- Turns the work in a hand-worked dividing head, 1,500 a year.
- Distances run back from the nose end, in mm.
- Chuck backplate: 1 1/2 inch × 8 tpi to 17, plain 39 register from 22, face at 28.
- Morse 2 socket, 17.78 at the mouth; 12 mm bar must pass right through.
- Index plate: bore 46, back face at 36, three M4 screws on a 57 circle.
- Fixed seal bore: 64.3 across, 36.5 to 43.
- Taper roller bearing 35 × 62 × 18, front face at 44.
- Worm wheel: bore 30, from 80 to 120, with a 5 × 5 × 16 key; then an M30 × 1.5 nut, 8 long.
- Plain bronze bearing: bore 25, 137.5 to 147.5. A thrust bearing follows, then an M25 × 1.5 nut from 155.5.
- Loads: 20 Nm, and 500 N sideways 81 ahead of the nose. Bearings take 1,250 N in front and 750 N behind.
- Coolant and chips at the nose.

Bearings, wheel and nuts go on from the rear, so the diameters step down: 35 for the roller bearing, 30 for the wheel, 25 for the plain bearing. The wheel is clamped against the shoulder between 30 and 35.

Bending stress is highest at that shoulder: 750 N × 62.5 mm over a section modulus of about 2,300 mm³ is 20 MPa. Strength is no problem, so wear decides. I turn it from 42CrMo4, harden it and grind the seats and socket. Reliefs behind the threads give tool and wheel room to run out.

The bore is 18 mm behind the Morse socket, whose small end of 14.5 mm is the narrowest point and still passes 12 mm bar.

A 64 mm flange carries the index plate. Its rim turns 0.15 mm inside the fixed bore, which keeps chips from the rollers. Coolant can still creep through that gap, so the bearing and the gap must be packed with grease at assembly.

The keyway is 3 mm deep. At 20 Nm the key carries 20/0.015 = 1.3 kN.

CAD program (build123d, mm):

```python
"""Spindle, along Z. The nose end is at Z = 90, so a place d mm back from it is at Z = 90 - d."""

from collections import namedtuple
from math import cos, radians, sin
from build123d import *

Holes = namedtuple("Holes", "places along d depth kind head pitch", defaults=("drill", (), 0))
PITCH = {3: 0.5, 4: 0.7, 5: 0.8, 6: 1, 8: 1.25, 10: 1.5, 12: 1.75}
Z = Vector(0, 0, 1)
UP = (Align.CENTER, Align.CENTER, Align.MIN)


def polar(r, angle):
    return r * cos(radians(angle)), r * sin(radians(angle))


def circle_of(r, count, z, start=0):
    return [(*polar(r, start + 360 * k / count), z) for k in range(count)]


PLAY = 0.03
TAIL_END = -75
THRUST_Y = -65.5
JOURNAL_END = -39
WHEEL_Y = -30
WHEEL_L = 40
JOURNAL, WHEEL_THREAD, WHEEL_SEAT, THROUGH = 25, 30, 30, 18
KEY, KEY_L, KEY_Y, KEY_DEEP = 5, 16, -6, 3
BEARING_Y = 28
BEARING_BORE = 35
BEARING_W = 18
CONE_FIT = BEARING_BORE + 0.02
FLANGE_Y, FLANGE_D, DIRECT_Y, DIRECT_SEAT, DIRECT_BOLTS = 47.5, 64, 54, 46, 28.5
BACK_Y, REGISTER, NOSE_Y, NOSE_END = 62, 39, 73, 90
NOSE = 38.1
MORSE, MORSE_SLOPE, MORSE_L = 17.78, 0.05, 66  # Morse taper 2


def groove(d, floor, z, width, beyond=None):
    return [(d, z), (floor, z), (floor, z + width), (beyond or d, z + width)]


MORSE_END = MORSE - MORSE_SLOPE * MORSE_L
TAIL_RELIEF, WHEEL_RELIEF, NOSE_RELIEF = (22.7, THRUST_Y - 2, 2.15), (27.7, WHEEL_Y - 1.65, 2.65), (33.5, NOSE_Y - 5, 5)
SPINDLE = [(THROUGH, TAIL_END, 0.8), (JOURNAL, TAIL_END, 1), *groove(JOURNAL, *TAIL_RELIEF, JOURNAL - PLAY), (JOURNAL - PLAY, JOURNAL_END),
           (WHEEL_THREAD, JOURNAL_END, 1), *groove(WHEEL_THREAD, *WHEEL_RELIEF)[:3], (WHEEL_SEAT - 0.01, WHEEL_Y + 1), (WHEEL_SEAT - 0.01, WHEEL_Y + WHEEL_L),
           (CONE_FIT, WHEEL_Y + WHEEL_L, 0.3), (CONE_FIT, BEARING_Y + BEARING_W), (43, BEARING_Y + BEARING_W), (43, FLANGE_Y),
           (FLANGE_D, FLANGE_Y, 0.5), (FLANGE_D, DIRECT_Y, 0.5), (DIRECT_SEAT - 0.02, DIRECT_Y), (DIRECT_SEAT - 0.02, BACK_Y, 0.4), (REGISTER - 0.02, BACK_Y),
           *groove(REGISTER - 0.02, *NOSE_RELIEF, NOSE), (NOSE, NOSE_END, 2),
           (MORSE, NOSE_END), (MORSE_END, NOSE_END - MORSE_L), (THROUGH, NOSE_END - MORSE_L)]
SPINDLE_HOLES = Holes(circle_of(DIRECT_BOLTS, 3, DIRECT_Y), -Z, 4, 8, "tap")


def section(profile):
    face = Face(Wire.make_polygon([(p[0] / 2, 0, p[1]) for p in profile]))
    for d, z, size in (p for p in profile if len(p) > 2):
        corner = [face.vertices().sort_by_distance((d / 2, 0, z))[0]]
        face = face.chamfer_2d(size, size, corner) if size > 0 else face.fillet_2d(-size, corner)
    return face


def turned(profile, at=Plane.XY, mode=Mode.ADD):
    revolve(at * section(profile), Axis(at.origin, at.z_dir), mode=mode)


def drilled(*sets):
    for h in sets:
        pitch = h.pitch or PITCH.get(h.d)
        with Locations(*[Plane(p, z_dir=h.along) for p in h.places]):
            Cylinder(h.d / 2, h.depth, align=UP, mode=Mode.SUBTRACT)
            if h.kind == "tap":
                Cylinder((h.d - pitch) / 2, h.depth + 2 * pitch, align=UP, mode=Mode.SUBTRACT)
            if len(h.head) == 2:
                Cylinder(h.head[0] / 2, h.head[1], align=UP, mode=Mode.SUBTRACT)
            elif h.head:
                Cone(h.head[0] / 2, 0, h.head[0] / 2, align=UP, mode=Mode.SUBTRACT)


with BuildPart() as spindle:
    turned(SPINDLE)
    with BuildSketch(Plane.YZ.offset(WHEEL_SEAT / 2 - KEY_DEEP)), Locations((0, KEY_Y)):
        SlotOverall(KEY_L + 0.2, KEY, rotation=90)
    extrude(amount=KEY, mode=Mode.SUBTRACT)
    drilled(SPINDLE_HOLES)

result = spindle.part
```
